Each robot axis finds its zero with a slotted light sensor. Design the piece on the moving carriage that interrupts the beam. It is the same for all three axes, so 1,200 a year.

Datum: the carriage's mounting face is z = 0, and the middle plane of the sensor's slot is y = 0; travel is along x. All in mm.

- Sensor slot: 5 wide, open toward the carriage, from z = −13 to its floor at z = −20.5
- Carriage: two M3 threads at x ±5, y = 6.8
- Room on the carriage's face: to y = 14

The axis passes at up to 800 mm/s. Once covered, the beam must stay covered until the carriage touches its buffer, at most 16.5 further on. Otherwise the controller would not know on which side of home it stands.

An angle bent once from 1.21 mm steel sheet gives both the foot for the screws and the leaf for the beam. It is opaque, stiff enough at this size, and zinc plated.

The leaf drops 19 mm from the carriage. That puts it 6 mm deep in the slot, with 1.5 mm left above the slot's floor. It is centred on the slot's middle plane, so there is (5 − 1.21) / 2 = 1.9 mm of air on each side, more than the screws' play and the bend's tolerance use up.

Along the travel the leaf is 20 mm long. The beam must stay covered for 16.5 mm, which leaves 3.5 mm to spare at the buffer.

The foot reaches 11.5 mm to the side and has two 3.4 mm holes, with 3 mm of metal beyond them. The play in these holes doesn't matter, as the home position is set once in the controller.

The model, in FreeCAD:

```python
"""Home flag."""

import math

import FreeCAD as App
import Part
from FreeCAD import Vector

SHEET = 1.21
CLEARANCE = {3: 3.4, 4: 4.5, 5: 5.5, 6: 6.6}
FLAG_L, FLAG_LEG, FLAG_FOOT = 20, 19, 11.5
FLAG_HOLES = [(-5, 6.8), (5, 6.8)]
DOWN = Vector(0, 0, -1)


def drill(shape, points, way, d, depth):
    rods = [Part.makeCylinder(d / 2, depth, p, way) for p in points]
    return shape.cut(rods)


def folded(x, foot, leg, t=SHEET):
    """The section of bent sheet: the foot's top face is at z = 0, and the leg is centred on y = 0."""
    outer, inner = 2 * t, t
    y, z = -t / 2 + outer, -outer  # centre of the bend
    c = math.sqrt(0.5)

    a = Vector(x, foot, 0)
    b = Vector(x, y, 0)
    b_mid = Vector(x, y - outer * c, z + outer * c)
    d = Vector(x, -t / 2, z)
    e = Vector(x, -t / 2, -leg)
    f = Vector(x, t / 2, -leg)
    g = Vector(x, t / 2, z)
    g_mid = Vector(x, y - inner * c, z + inner * c)
    h = Vector(x, y, -t)
    i = Vector(x, foot, -t)

    curves = [
        Part.LineSegment(a, b),
        Part.Arc(b, b_mid, d),
        Part.LineSegment(d, e),
        Part.LineSegment(e, f),
        Part.LineSegment(f, g),
        Part.Arc(g, g_mid, h),
        Part.LineSegment(h, i),
        Part.LineSegment(i, a),
    ]
    return Part.Face(Part.Wire([curve.toShape() for curve in curves]))


flag = folded(-FLAG_L / 2, FLAG_FOOT, FLAG_LEG).extrude(Vector(FLAG_L, 0, 0))
flag = drill(flag, [Vector(x, y, 0) for x, y in FLAG_HOLES], DOWN, CLEARANCE[3], SHEET)

result = flag
Part.show(result)
```
